One bare hand lifts the lid of a bench refrigerated bath, up and forward, while the liquid under it may be at 150 °C; lid and handle weigh about 0.4 kg, so the load is 0.4 x 9.81 = 4 N. The lid is steel, 206 mm wide and 200 mm long, with two 5.8 mm holes 110 mm apart across its width, through which M5 screws come from below and reach 11 mm above its top face. Midway between the holes is the lid's centre, the control head overhangs the lid from 86 mm behind it, and production is 3,000 a year.

Heat rules out a plastic that softens, so the handle is compression moulded in melamine, a thermoset that also conducts heat poorly. It touches the lid only with two feet, each 20 x 16 mm.

The arch leaves 24 mm of height for the fingers and is 92 mm wide at the lid, 82 mm at the top, enough for four of them. The whole handle is 132 mm long and 32.5 mm high and thins from 16 mm at the feet to about 11.5 mm at the top. These tapers let it leave the mould, and outer edges of 1.5 mm radius suit the hand. The edges round the gap, where the fingers pull and the mould's halves meet, would come out sharp, so they are rounded to at least 0.5 mm when the flash is taken off.

Each foot has a blind hole, 8 mm wide and 14 mm deep, for a brass M5 insert that is moulded in; threads in melamine itself would chip. At least 3 mm of wall stays round it. The load hardly matters: 4 N x 82 mm / 4 on a bar of about 11.6 x 8.5 mm gives 0.6 MPa.

CAD program (build123d, mm):

```python
"""Handle."""

from build123d import *

HANDLE_L, HANDLE_T, HANDLE_GAP = (132, 124), (16, 11.5), (92, 82)  # at the foot, at the top
HANDLE_H, HANDLE_CROWN, HANDLE_ROOM = 30.5, 2, 24
HANDLE_SCREWS = 110
INSERT_D = 8
INSERT_L = 14
ABOVE = (Align.CENTER, Align.CENTER, Align.MIN)
CUT, SIDES = Mode.SUBTRACT, (-1, 1)
INSERTS = [Pos(s * HANDLE_SCREWS / 2, 0) for s in SIDES]


def handle_wedge():
    (thick, thin), h = (v / 2 for v in HANDLE_T), HANDLE_H + HANDLE_CROWN + 1
    with BuildPart() as wedge:
        with BuildSketch(Plane.YZ):
            Polygon((-thick, 0), (thick, 0), (thin, h), (-thin, h), align=None)
        extrude(amount=HANDLE_L[0], both=True)
    return wedge.part


def handle_body():
    (foot, top), h = (v / 2 for v in HANDLE_L), HANDLE_H + HANDLE_CROWN
    with BuildPart() as body:
        with BuildSketch(Plane.XZ):
            with BuildLine():
                Polyline((-top, HANDLE_H), (-foot, 0), (foot, 0), (top, HANDLE_H))
                ThreePointArc((top, HANDLE_H), (0, h), (-top, HANDLE_H))
            make_face()
        extrude(amount=HANDLE_T[0], both=True)
        add(handle_wedge(), mode=Mode.INTERSECT)
        fillet(body.edges().filter_by(lambda e: e.center().Z > 1), 1.5)
        with BuildSketch(Plane.XZ) as gap:
            wide, narrow = (v / 2 for v in HANDLE_GAP)
            Polygon((-wide, 0), (wide, 0), (narrow, HANDLE_ROOM), (-narrow, HANDLE_ROOM), align=None)
            fillet(gap.vertices().group_by(Axis.Y)[-1], 6)
        extrude(amount=HANDLE_T[0], both=True, mode=CUT)
        fillet(body.edges(Select.NEW), 0.5)  # at least; the fingers pull here
    return body.part


with BuildPart() as handle:
    add(handle_body())
    with Locations(INSERTS):
        Cylinder(INSERT_D / 2, INSERT_L, align=ABOVE, mode=CUT)

result = handle.part
```
